Background: in a robot's wrist, a belt turns a small shaft, which drives a second shaft at right angles through mitre gears. Design the first shaft.

Positions run along it from the wrist's middle plane:
- ball bearing 6 × 13 × 3.5 mm at 25.5 to 29
- crossing point of the second shaft's axis at 40; that shaft and its gear end 6.5 mm from this axis
- mitre gear, bore 6 mm, with its hub's back face at 56 and a 2 mm cross pin at 53
- ball bearing 8 × 22 × 7 mm at 61 to 68
- belt pulley, bore 8 mm, at 69.5 to 81.5, held by an M4 set screw

Torque is 0.5 N m at peak, at up to 5,700 rpm, with reversals. The gear must keep its place along the shaft, and all parts must slide on from the ends. 500 a year.

The parts on it set the order of diameters: 6 mm on the gear's side, 8 mm on the pulley's, and one collar between them. The collar is 11 mm across, from 56 to 61. The gear's hub seats on one side of it and the larger bearing on the other, so one turned piece fixes the gear's mesh position.

The 6 mm length runs on past the crossing point to the tip bearing, and clears the second shaft by 3.5 mm. The gear thus sits between two bearings, and only the pulley overhangs.

At 0.5 N m, 6 mm sees about 12 MPa in shear, before the pin hole's notch. 42CrMo4 bears that notch and the reversals. The bearing seats are a few micrometres over size for a light press. The pulley's seat is slightly under, with a flat 0.5 mm deep, so the set screw can't slip or raise a burr in the bore.

CAD program (build123d, mm):

```python
"""Cross shaft."""

import math
from collections import namedtuple
from build123d import *

Holes = namedtuple("Holes", "axis mouth end d spots kind", defaults=["through"])  # through, flat, reamed, tapped, tapped through
Servo = namedtuple("Servo", "square length pilot circle screw shaft reach flange")
Gear = namedtuple("Gear", "module teeth start end")
PITCH = {3: 0.5, 4: 0.7, 5: 0.8, 6: 1, 8: 1.25, 10: 1.5, 12: 1.75, 16: 2}
CENTRE = [(0, 0)]


def polar(r, angle, at=(0, 0)):
    return at[0] + r * math.cos(math.radians(angle)), at[1] + r * math.sin(math.radians(angle))


def oblong(u0, u1, v0, v1, r=0):
    return [(u0 + r, v0 + r, r), (u1 - r, v0 + r, r), (u1 - r, v1 - r, r), (u0 + r, v1 - r, r)]


def rounded(*corners):
    """The outline of a polygon whose corners (u, v, radius) are rounded."""
    circles = []
    for k, (u, v, r) in enumerate(corners):
        back, on = ((Vector(*corners[j % len(corners)][:2]) - Vector(u, v)).normalized() for j in (k - 1, k + 1))
        sine = on.cross(back).Z
        centre = Vector(u, v) + (back + on) * (r / abs(sine))
        circles.append((centre.X, centre.Y, math.copysign(r, sine)))
    return circles


K5_GRIP = 0.004
TWIST_MOTOR = Servo(40, 103, 30, 46, 4, 8, 22, 7)
PULLEY_W = 12
PULLEY_Y = 69.5
FLAT_DEPTH = 0.5
SHAFT_FLAT = TWIST_MOTOR.shaft / 2 - FLAT_DEPTH
FLANGE_GEAR = Gear(1, 63, 134, 146)
TWIST_PINION = Gear(1, 17, 133, 147)
TWIST_LINE = (-FLANGE_GEAR.module * (FLANGE_GEAR.teeth + TWIST_PINION.teeth) / 2, 0)
STUB_D = 6
MITRE_PIN = 13
CROSS_BEARING = (61, 68)
TIP_BEARING = (25.5, 29)
CUT = Mode.SUBTRACT


def spot(axis, at, level):
    return Vector({"x": (level, at[0], at[1]), "y": (at[0], level, at[1]), "z": (at[0], at[1], level)}[axis])


def along(axis, way=1):
    return spot(axis, (0, 0), way)


def plane(axis, level):
    return {"x": Plane.YZ.offset(level), "y": Plane.XZ.offset(-level), "z": Plane.XY.offset(level)}[axis]


def sense(start, end):
    return 1 if end > start else -1


def tangents(outline, inset=0):
    """For each circle of an outline: the start, middle and end of its arc, and the end of the straight that follows."""
    circles = [(u, v, r - inset) for u, v, r in outline]
    pairs = list(zip(circles, circles[1:] + circles[:1]))
    normals = [math.degrees(math.atan2(b[1] - a[1], b[0] - a[0]) - math.acos((a[2] - b[2]) / math.dist(a[:2], b[:2]))) for a, b in pairs]
    runs = []
    for k, (a, b) in enumerate(pairs):
        sweep = (normals[k] - normals[k - 1]) % 360 - (360 if a[2] < 0 else 0)
        runs.append([polar(a[2], normals[k - 1] + sweep * share, a) for share in (0, 0.5, 1)] + [polar(b[2], normals[k], b)])
    return runs


def sketch(axis, level, outline, inset=0):
    with BuildSketch(plane(axis, level)) as drawn:
        if len(outline) == 1:
            with Locations(outline[0][:2]):
                Circle(outline[0][2] - inset)
        else:
            with BuildLine():
                for start, middle, end, following in tangents(outline, inset):
                    if math.dist(start, end) > 1e-6:
                        ThreePointArc(start, middle, end)
                    if math.dist(end, following) > 1e-6:
                        Line(end, following)
            make_face()
    return drawn.sketch.face()


def pad(axis, outline, start, end, mode=Mode.ADD, inset=0):
    extrude(sketch(axis, start, outline, inset), abs(end - start), dir=along(axis, sense(start, end)), mode=mode)


def revolved(axis, profile, spots):
    """Revolves a profile of (radius, level) corners about each spot; a third number rounds that corner."""
    corners = [(*corner, 0)[:3] for corner in profile]
    if sum(a[0] * b[1] - a[1] * b[0] for a, b in zip(corners, corners[1:] + corners[:1])) < 0:
        corners.reverse()
    with BuildPart() as turned:
        revolve(sketch("y", 0, rounded(*corners)), Axis.Z)
    upright = {"x": Rot(0, 90, 0), "y": Rot(-90, 0, 0), "z": Rot(0, 0, 0)}[axis]
    return [Pos(spot(axis, at, 0)) * upright * turned.part.solid() for at in spots]


def turn(axis, profile, spots=CENTRE, mode=Mode.ADD):
    add(revolved(axis, profile, spots), mode=mode)


def tap_drill(d):
    return d - PITCH[d]


def pilot_hole(holes):
    """The drill's size, and how far it runs on, under a blind thread or a reamed hole."""
    return (tap_drill(holes.d), 2 * PITCH[holes.d]) if holes.kind == "tapped" else (holes.d - (0.25 if holes.d > 10 else 0.1), 1)


def drill(*patterns, mode=CUT):
    cutters = []
    for holes in patterns:
        way, r = sense(holes.mouth, holes.end), holes.d / 2
        profile = [(0, holes.mouth), (r, holes.mouth), (r, holes.end), (0, holes.end)]
        if holes.kind in ("tapped", "reamed"):
            d, extra = pilot_hole(holes)
            profile[3:] = [(d / 2, holes.end), (d / 2, holes.end + way * extra), (0, holes.end + way * (extra + 0.18 * d))]
        cutters += revolved(holes.axis, profile, holes.spots)
    add(cutters, mode=mode)


MITRE_HUB, CROSS_END = 16, PULLEY_Y + PULLEY_W
CROSS_START, CROSS_COLLAR, CROSS_TIP_R = TIP_BEARING[0], MITRE_HUB - TWIST_LINE[0], (STUB_D + K5_GRIP) / 2
CROSS_SHAFT = [(2.6, CROSS_START), (CROSS_TIP_R, CROSS_START + 0.4), (CROSS_TIP_R, CROSS_COLLAR), (5.5, CROSS_COLLAR), (5.5, CROSS_BEARING[0]),
               *[(4 + K5_GRIP, z) for z in CROSS_BEARING], (3.99, PULLEY_Y), (3.99, CROSS_END - 0.4), (3.6, CROSS_END)]
CROSS_PIN_HOLE = Holes("x", STUB_D / 2, -STUB_D / 2, 2, [(0, MITRE_PIN - TWIST_LINE[0])])
CROSS_FLAT = PULLEY_Y + 2

with BuildPart() as shaft:
    turn("z", [(0, CROSS_START), *CROSS_SHAFT, (0, CROSS_END)])
    pad("z", oblong(SHAFT_FLAT, 5, -5, 5), CROSS_FLAT, CROSS_END, CUT)
    drill(CROSS_PIN_HOLE)

result = shaft.part
```
